Holds the foot of a lead battery in a robot that rams others. A strap holds the battery down; this part stops it from sliding. Datum: the battery's middle, on the floor plate.
- Battery: 76 mm along the robot, 181 mm across, 5.9 kg, standing on a 3 mm soft pad.
- Floor: plastic, with two M4 threads 60 mm either side of the middle, across the robot.
- A gearbox casing stands 42 mm ahead of the middle, and a rail 100 mm to one side.
- The 25 mm strap passes round the outside at mid-length.
- Allow knocks of 5 g, 290 N, in any level direction.
- The battery lifts out upward between matches. One needed.

Ahead there are only 42 mm, and half the battery takes 38. One millimetre of play and a 2 mm wall make 41, so thin sheet is the answer: 5052, laser-cut and folded up on four sides. The play lets a student drop the battery in without forcing it.

The walls are 36 mm high, enough to hold the foot while the strap does the rest. The short end walls are the weak ones, 66 mm wide. A 290 N knock spread over one acts about 17 mm above the bend: 4.9 N m, or 112 MPa, below the yield of 5052-H32. The walls stop short of the corners, so the folds don't collide and need no welding. Two 4.5 mm holes, 120 mm apart, take the floor screws, whose heads lie below the pad's surface.

CAD program (FreeCAD, mm):

```python
"""Battery tray."""

import FreeCAD as App
import Part
from FreeCAD import Vector
import math

NEAR, FAR = -1, 1
SIDES = (NEAR, FAR)
CLEAR = {3: 3.4, 4: 4.5, 5: 5.5, 6: 6.6, 8: 9, 10: 11}  # ISO 273 clearance holes
BATTERY = (76, 181, 167)
TRAY_T = 2
TRAY_BEND_R = 2
TRAY_H = 36
TRAY_PLAY = 1
TRAY_SCREWS = 120
TRAY_W, TRAY_L = (size + 2 * (TRAY_PLAY + TRAY_T) for size in BATTERY[:2])


def pair(middle, offset):
    return [(middle[0] + s * offset[0], middle[1] + s * offset[1]) for s in SIDES]


def flange_section(height, t, r):
    """The side view of a bend and its upright, from where the flat ends at the origin."""
    def on_bend(radius):
        return Vector(radius * math.sqrt(0.5), 0, r + t - radius * math.sqrt(0.5))

    flat_bottom, flat_top = Vector(0, 0, 0), Vector(0, 0, t)
    outer_foot, outer_top = Vector(r + t, 0, r + t), Vector(r + t, 0, height)
    inner_foot, inner_top = Vector(r, 0, r + t), Vector(r, 0, height)
    edges = [
        Part.Arc(flat_bottom, on_bend(r + t), outer_foot).toShape(),
        Part.LineSegment(outer_foot, outer_top).toShape(),
        Part.LineSegment(outer_top, inner_top).toShape(),
        Part.LineSegment(inner_top, inner_foot).toShape(),
        Part.Arc(inner_foot, on_bend(r), flat_top).toShape(),
        Part.LineSegment(flat_top, flat_bottom).toShape(),
    ]
    return Part.Face(Part.Wire(edges))


TRAY_FLAT = (TRAY_W - 2 * (TRAY_T + TRAY_BEND_R), TRAY_L - 2 * (TRAY_T + TRAY_BEND_R))
TRAY_END_W, TRAY_SIDE_L = TRAY_FLAT[0] - 8, TRAY_FLAT[1] - 8

tray = Part.makeBox(*TRAY_FLAT, TRAY_T, Vector(-TRAY_FLAT[0] / 2, -TRAY_FLAT[1] / 2, 0))
section = flange_section(TRAY_H, TRAY_T, TRAY_BEND_R)
flanges = []
for turn, reach, long in ((0, TRAY_FLAT[0], TRAY_SIDE_L), (90, TRAY_FLAT[1], TRAY_END_W), (180, TRAY_FLAT[0], TRAY_SIDE_L), (270, TRAY_FLAT[1], TRAY_END_W)):
    flange = section.translated(Vector(reach / 2, -long / 2, 0)).extrude(Vector(0, long, 0))
    flanges.append(flange.rotated(Vector(0, 0, 0), Vector(0, 0, 1), turn))
tray = tray.multiFuse(flanges).removeSplitter()
for x, y in pair((0, 0), (0, TRAY_SCREWS / 2)):
    tray = tray.cut(Part.makeCylinder(CLEAR[4] / 2, TRAY_T + 2, Vector(x, y, -1)))

result = tray
Part.show(result)
```
